- Function: grips and connects one end of a 5 x 20 mm cartridge fuse, which the fitter pushes in and pulls out from above.
- Datum: board top, under the middle of the fuse's end cap. The cap is 5.2 mm in diameter and 5 mm long, with its axis 13 mm up. Its end face is at x = 2.5.
- Board: 1.6 mm thick, with 1.8 mm holes at (2.9, 1.75) and (-2.9, -1.75).
- Resin is poured to 5.5 mm above the board before the fuse goes in.
- A metal heat sink lies 6.8 mm to one side of the fuse's axis. Keep at least 3 mm from it, at 240 V AC.
- Current 2.8 A rms, 60 °C, damp, 5 g.
- The fuse must not creep out endways.
- Quantity: 40,000 a year.

The jaws must spring, conduct and take solder, so I use tinned phosphor bronze, 0.35 mm thick, blanked and then formed. The jaws' tight bends have an inside radius of 0.7 mm, twice the thickness.

Each jaw rises from a base on the board, wraps 35 degrees under the cap's middle and 16 degrees over it, then flares into a lip that guides the fuse in. The lips keep about 3.4 mm from the sink.

Resin grips the jaws up to 5.5 mm, so only about 7.5 mm of each can flex. The jaws are 5.75 mm wide and are set 2 degrees inwards, 0.43 mm at the cap. That gives 3EId / L³, about 7 N at most, since the resin yields a little. The force is to be tested.

A 1.6 mm wide tongue stands 0.7 mm beyond the cap and stops the fuse creeping. Two legs, 1.1 mm wide, go down at opposite ends and steady the clip for soldering.

CAD program (CadQuery, mm):

```python
"""Fuse clip, drawn as it stands with the fuse in. It is formed with each jaw leaning 2 degrees further inwards, 0.43 mm at the cap."""

from math import copysign, cos, radians, sin
import cadquery as cq

LEAD_L = 3.2
CAP_D = 5.2
FUSE_Z = 13
CLIP_T, CLIP_R, CLIP_BASE_L, JAW_ROOT_H = 0.35, 0.7, 4.4, 2  # the base lies on the board
JAW_LEAN, LIP_ANGLE, JAW_FLAT, LIP_L = 9, 30, 0.5, 1.2
CRADLE_ANGLE, CATCH_ANGLE = 35, 16  # a jaw wraps so far under and over the cap's middle
STOP_W, TONGUE_R = 1.6, 1  # end stop
CLIP_END = CLIP_BASE_L / 2 + TONGUE_R + CLIP_T
CLIP_LEG_W = 1.1
CLIP_LEG_Y = 1.75


def jaw_path():
    """One jaw of the clip, from the middle of the base: each flat, and the angle and inside radius of the bend after it."""
    bend, seat, lean, cradle = CLIP_R + CLIP_T / 2, (CAP_D + CLIP_T) / 2, radians(JAW_LEAN), radians(CRADLE_ANGLE)
    waist_y = (seat + bend) * cos(cradle) - JAW_FLAT * sin(cradle)
    waist_z = FUSE_Z - (seat + bend) * sin(cradle) - JAW_FLAT * cos(cradle)
    leg = (waist_z - 2 * bend * sin(lean) - CLIP_T - CLIP_R) / cos(lean)
    return [(waist_y - 2 * bend * cos(lean) + leg * sin(lean), 90 + JAW_LEAN, CLIP_R), (leg, -JAW_LEAN - CRADLE_ANGLE, CLIP_R),
            (JAW_FLAT, CRADLE_ANGLE + CATCH_ANGLE, CAP_D / 2), (JAW_FLAT, -CATCH_ANGLE - LIP_ANGLE, CLIP_R)]


def strip_side(path, last, side):
    """Points along a bent strip, `side` to the left of its middle: the start, three for each bend, and the tip."""
    x, y, way = 0, CLIP_T / 2, 0
    points = [(x, y + side)]
    for flat, angle, radius in path:
        x, y = x + flat * cos(way), y + flat * sin(way)
        turn = copysign(radius + CLIP_T / 2, angle)
        centre_x, centre_y = x - turn * sin(way), y + turn * cos(way)
        end = way + radians(angle)
        for a in (way, (way + end) / 2, end):
            points.append((centre_x + (turn - side) * sin(a), centre_y - (turn - side) * cos(a)))
        x, y, way = centre_x + turn * sin(end), centre_y - turn * cos(end), end
    x, y = x + last * cos(way), y + last * sin(way)
    return points + [(x - side * sin(way), y + side * cos(way))]


def strip(workplane, path, last):
    """Closed outline of a bent strip of the clip's sheet, with a last flat after the bends."""
    out = strip_side(path, last, -CLIP_T / 2)
    back = strip_side(path, last, CLIP_T / 2)[::-1]
    outline = workplane.moveTo(*out[0])
    for i in range(1, len(out) - 1, 3):
        outline = outline.lineTo(*out[i]).threePointArc(out[i + 1], out[i + 2])
    outline = outline.lineTo(*out[-1]).lineTo(*back[0])
    for i in range(1, len(back) - 1, 3):
        outline = outline.lineTo(*back[i]).threePointArc(back[i + 1], back[i + 2])
    return outline.lineTo(*back[-1]).close()


def make_fuse_clip():
    # Jaws, which reach past the base on both sides of the end stop
    clip = strip(cq.Workplane("YZ", origin=(-CLIP_BASE_L / 2, 0, 0)), jaw_path(), LIP_L).extrude(CLIP_END + CLIP_BASE_L / 2)
    clip = clip.cut(
        cq.Workplane("XY", origin=(CLIP_BASE_L / 2, 0, 0)).box(CLIP_END, CAP_D, JAW_ROOT_H, centered=False)
    )
    clip = clip.mirror("XZ", union=True)
    # Tongues: the end stop is bent up, and a solder leg down at each end
    for turn, y, width, tip in ((0, 0, STOP_W, FUSE_Z), (0, CLIP_LEG_Y, CLIP_LEG_W, -LEAD_L), (180, CLIP_LEG_Y, CLIP_LEG_W, -LEAD_L)):
        rise = tip - CLIP_T / 2
        path = [(CLIP_BASE_L / 2, copysign(90, rise), TONGUE_R)]
        tongue = (
            strip(cq.Workplane("XZ", origin=(0, y, 0)), path, abs(rise) - TONGUE_R - CLIP_T / 2)
            .extrude(width / 2, both=True)
            .rotate((0, 0, 0), (0, 0, 1), turn)
        )
        clip = clip.union(tongue)
    return clip


result = make_fuse_clip()
```
